Two leads leave the coil of a current transformer and run across its taped surface to the terminals. Each needs a cover over that run, so that it cannot chafe or touch the turns. 100,000 covers a year.
- The lead is a bundle of twisted enamelled wires, 2 mm in diameter.
- Its straight run is 21.6 mm long, with a bend of 2 mm radius at each end.
- The lead's axis passes 2 mm above the coil at the nearest point.
- A terminal screw's tip comes within 3.5 mm of the axis on the other side, and the end of the terminal's solder tail within 1.9 mm.
- It is threaded over the free end of the lead before soldering.
- A few volts in service, but peaks of hundreds of volts if the secondary circuit is opened under load; insulation up to 120 °C.

Silicone sleeving stands 120 °C and the brief heat of soldering nearby, and it is soft enough to push over twisted wire. It is bought as a continuous tube, so the only work is cutting it to length.

The bore is 2 mm, to match the lead. The outside is 3 mm: silicone rubber withstands at least 10 kV/mm, so the 0.5 mm wall stands about 5 kV, ample for the peaks of an open circuit. It leaves 0.5 mm between the sleeve and the coil, and 0.4 mm between the sleeve and the terminal's solder tail.

A length of 21 mm covers nearly all of the 21.6 mm straight run and stops short of both bends, so the sleeve is not forced round them.

CAD program (OpenSCAD, mm):

```openscad
// Lead sleeve.

$fn = 96;

LEAD_D = 2;
SLEEVE_D = 3;
SLEEVE_L = 21;

eps = 0.01;

module sleeve() {
    rotate([90, 0, 90])
        difference() {
            cylinder(d = SLEEVE_D, h = SLEEVE_L);
            translate([0, 0, -eps])
                cylinder(d = LEAD_D, h = SLEEVE_L + 2 * eps);
        }
}

sleeve();
```
